- Keeps a 1.2 mm circuit board from rattling between its screws on a hard drive's casting; the gap is 1.9 mm.
- Positions are x from the drive's centre line and y from its mid-length, in mm.
- Screw bosses, 5.3 across: (−39.8, 9.5), (−15.9, 12.6), (35.7, 0.4), (44.5, 12.3), (23, 39.7).
- Pins, 4 across: (−34.3, 9.8), (41.5, 8.1). Mounting boss, 7 across: (47.6, 32.2).
- Low bosses, 1.6 high, which the pad must also clear: (−33.3, 20) and (−32.9, 26.8), 5.2 across; (−14, 33.5), 6.2 across.
- Motor contacts: x −13 to −4, y 6 to 14.2.
- The motor driver at (17.6, 17) needs a clear space of 22 x 15.
- Large chips: y above 34 for x −30 to 4.
- Walls stand at x ±47.7.
- The maker's cutting dies need webs of 3 or more.
- 5 to 60 °C; 3,000,000 a year.

The pad only has to stay lightly squeezed over the life of the drive. Open-cell foam 2.8 mm thick, pressed to 1.9, is squeezed by 32%: enough to keep touching the board, soft enough not to bow it, and it gives way round low parts.

The outline is one connected piece, so it goes down in a single move. A band crosses the drive between the row of bosses and the large chips. It steps up over the motor contacts and down beside them, and an arm on the right runs up past the mounting boss. It needs no adhesive, since the board traps it.

A 24 x 17 window leaves the motor driver free. The narrowest web beside it is about 3.5 mm, so a steel-rule die cuts the pad cleanly and it doesn't tear when lifted. Corners are rounded to at least 1 mm for the bent rule.

The part in OpenSCAD (millimetres):

```openscad
// Foam pad.

$fn = 96;

FOAM_T = 2.8;
DRIVER_AT = [17.6, 17];
FOAM_WINDOW = [24, 17];
FOAM_OUTLINE = [
    [-46.3, 18], [-42, 18], [-40, 13], [-26.5, 13], [-24.5, 18], [-2, 18], [-2, 8],
    [15.7, 0], [30, 0], [38, 16.8], [46.5, 16.8], [46.5, 27.5],
    [43, 28.5], [43, 36], [47.3, 37], [47.3, 43], [34, 43], [34, 29], [-2, 29],
    [-2, 23], [-28, 23], [-30, 16.8], [-36.5, 16.8], [-38.5, 23], [-46.3, 23]
];
OUTLINE_R = 1;
WINDOW_R = 2;

module window() {
    translate(DRIVER_AT)
        offset(r = WINDOW_R)
            offset(delta = -WINDOW_R)
                square(FOAM_WINDOW, center = true);
}

// Rounds the outer corners first, then the inner ones.
module outline() {
    offset(r = -OUTLINE_R)
        offset(delta = OUTLINE_R)
            offset(r = OUTLINE_R)
                offset(delta = -OUTLINE_R)
                    polygon(FOAM_OUTLINE);
}

linear_extrude(height = FOAM_T)
    difference() {
        outline();
        window();
    }
```
